- Needed: 80,000 a year, four per pool robot.
- Job: keeps a track wheel on its fixed axle bush, and lets it turn.
- Datum: the chassis' side face, measured outward along the axle.
- The axle spigot ends at 19 mm in a flat post 8.7 mm across, cored for a 4.2 mm screw.
- The bush reaches to 45.2 mm. Its bore is 20.3 mm at the spigot's end and 20.9 mm at its mouth.
- The polypropylene wheel's hub ends at 45.0 mm and is 31.4 mm across. It needs a few tenths of end play.
- A peg on the outer cover, 14.9 mm across at most, comes in along the axle as far as 42.3 mm and must find a hole there.
- Side load: up to 110 N, if the flooded robot catches on the pool's edge with one track. The wheel turns at 29 rpm in pool water.

The wheel's end lies 26 mm beyond the only place where a screw can hold. A flat disc would need a long screw and would leave the bush's outer half hollow. So the disc is a deep cup. Its plug fills the bush with about 0.15 mm of clearance all round, and its 2.5 mm floor sits on the spigot's post. A short screw is enough.

The flange is 36 mm across and starts at 45.4 mm, which leaves the hub 0.4 mm. It is 2.2 mm thick. A side load of 110 N, spread evenly round the hub, would bend it at the plug to only about 9 MPa. But the load comes in at the track, 56 mm off the axle, so the hub tips within its play and presses on one edge of the flange, 5.4 mm out from the plug. If a quarter of the plug's girth, 16 mm, carries it, the stress is 110 × 5.4 / (16 × 2.2² / 6), or about 46 MPa. Acetal yields at about 65 MPa, so the flange stands such a rare catch, but with no great margin.

Acetal also slides well on the polypropylene hub, with water as the only lubricant.

The well is 16 mm wide at its mouth, so it takes the screwdriver first and the cover's peg afterwards. Being round throughout, the disc goes in at any angle.

The model, in build123d:

```python
"""Retaining disc."""

import functools
from build123d import *

WALL = 2.5
CLEAR = {4.2: 4.8, 3.5: 4.2, 2.9: 3.4}
HUB_TO = 45
SPIGOT_R = 10.2
SPIGOT_H = 19
DISC_Z = HUB_TO + 0.4
DISC_R = 18


def turned(*profile):
    with BuildPart() as body:
        with BuildSketch(Plane.XZ):
            Polygon(*profile, align=None)
        revolve(axis=Axis.Z)
    return body.part


@functools.cache
def make_retaining_disc():
    with BuildPart() as disc:
        add(turned((CLEAR[4.2] / 2, SPIGOT_H), (SPIGOT_R - 0.9, SPIGOT_H), (SPIGOT_R - 0.2, SPIGOT_H + 0.7), (SPIGOT_R + 0.1, DISC_Z), (DISC_R, DISC_Z), (DISC_R, DISC_Z + 2.2), (8, DISC_Z + 2.2), (7.6, SPIGOT_H + WALL), (CLEAR[4.2] / 2, SPIGOT_H + WALL)))
    return disc.part


result = make_retaining_disc()
```
